- Closes the hollow root of a pipette's finger rest, so that no dirt collects there. Heights in mm from the shelf it lies on; distances from the pipette's axis.
- Recess in the rest: 1.5 deep, 15.6 wide, reaching 20 behind the axis, rear corners rounded by 3. Its front is open to a round nut flange 20.5 across, which the rest turns about.
- Two holes in the rest, 10.6 behind the axis and 1.4 wide front to back. Each has its inner wall 3.25 to 3.35 from the centre line and its outer wall at 4.8 to 4.9. At −9 the inner wall steps back by 0.6, which leaves a ledge. The holes go right through the rest, to −11.75.
- No load but a finger's touch. It must not drop out when wiped or steamed at 121 °C.
- Fitted once, without tools.
- 20,000 a year.

The plate lies flush in the recess, 1.5 mm thick. Its front edge is an arc of 10.45 mm radius, which clears the turning nut flange by 0.2 mm, and still by 0.1 mm when the plate sits as far forward as its legs allow. It is 15.4 mm wide and reaches 19.9 mm behind the axis, which leaves a gap of 0.1 mm at each side and the rear: with none, moulding scatter could keep the plate from going in.

The two deep holes allow long snap legs, and long legs bend gently. Each is 1.3 mm thick at the root, thins toward the end and reaches 10.7 mm down. A barb stands 0.5 mm inward and catches under the ledge at −9 mm with 0.2 mm to spare, because the leg's length and the ledge's depth can each be 0.1 mm out. With only 0.03 mm, a short leg would not catch. The plate can lift by that 0.2 mm, which is half its gap to the volume wheel above.

Going in, the leg bends outward by 0.45 mm: 1.5 × 1.3 × 0.45 / 9.2² = 1.0% strain, which unfilled PP takes easily. The leg's end, 1.5 mm below the barb's upper face, then swings out by about 0.58 mm. Its outer side is 4.05 mm from the centre line, so the hole leaves it 0.76 mm; at 4.25 mm it would have only 0.56 mm, and would rub and might jam. The barb's upper face is square, so the cover stays in for good.

It is injection moulded, with one slide between the legs to form both barbs.

The part in build123d (millimetres):

```python
"""Rest cover."""

from build123d import *

REST_L = 13.5
LID_T = 1.5
LATCH_X, LATCH_Y, LATCH_W, LATCH_H = 3.4, 10.6, 1.2, 3  # the legs; LATCH_H is the height of the ledge they catch, and REST_L that of the rest's top, both above the handle


def outline(plane, *points):
    """A closed sketch through (u, v) or (u, v, corner radius)."""
    with BuildSketch(plane) as sketch:
        Polygon(*[p[:2] for p in points], align=None)
        for u, v, radius in (p for p in points if len(p) == 3):
            fillet(sketch.vertices().sort_by_distance((u, v, 0))[0], radius)
    return sketch.sketch


def facing(y):
    """An upright plane at y, with x and height as its axes; it looks to the front."""
    return Plane.XZ.offset(-y)


def pair(sketch, length):
    """A feature extruded both ways from its sketch, and its twin on the other side."""
    with BuildPart() as twins:
        extrude(sketch, length / 2, both=True)
        mirror(about=Plane.YZ)
    return twins.part


def lid_outline(z):
    with BuildSketch(Plane.XY.offset(z)) as sketch:
        with Locations((0, 13)):
            RectangleRounded(15.4, 13.8, 2.9)  # 0.1 clear of the recess all round
        Circle(10.45, mode=Mode.SUBTRACT)
    return sketch.sketch


# Closes the finger rest's cored root, and snaps in by two legs
x, barb = LATCH_X, LATCH_H - REST_L + LID_T - 0.2  # the barb's upper face, 0.2 below the ledge
with BuildPart() as cover:
    extrude(lid_outline(0), LID_T)
    add(pair(outline(facing(LATCH_Y), (x, 0), (x, barb), (x - 0.5, barb), (x - 0.5, barb - 0.3), (x + 0.2, barb - 1.5),
                     (x + 0.65, barb - 1.5), (x + 1.3, 0)), LATCH_W))

result = cover.part
```
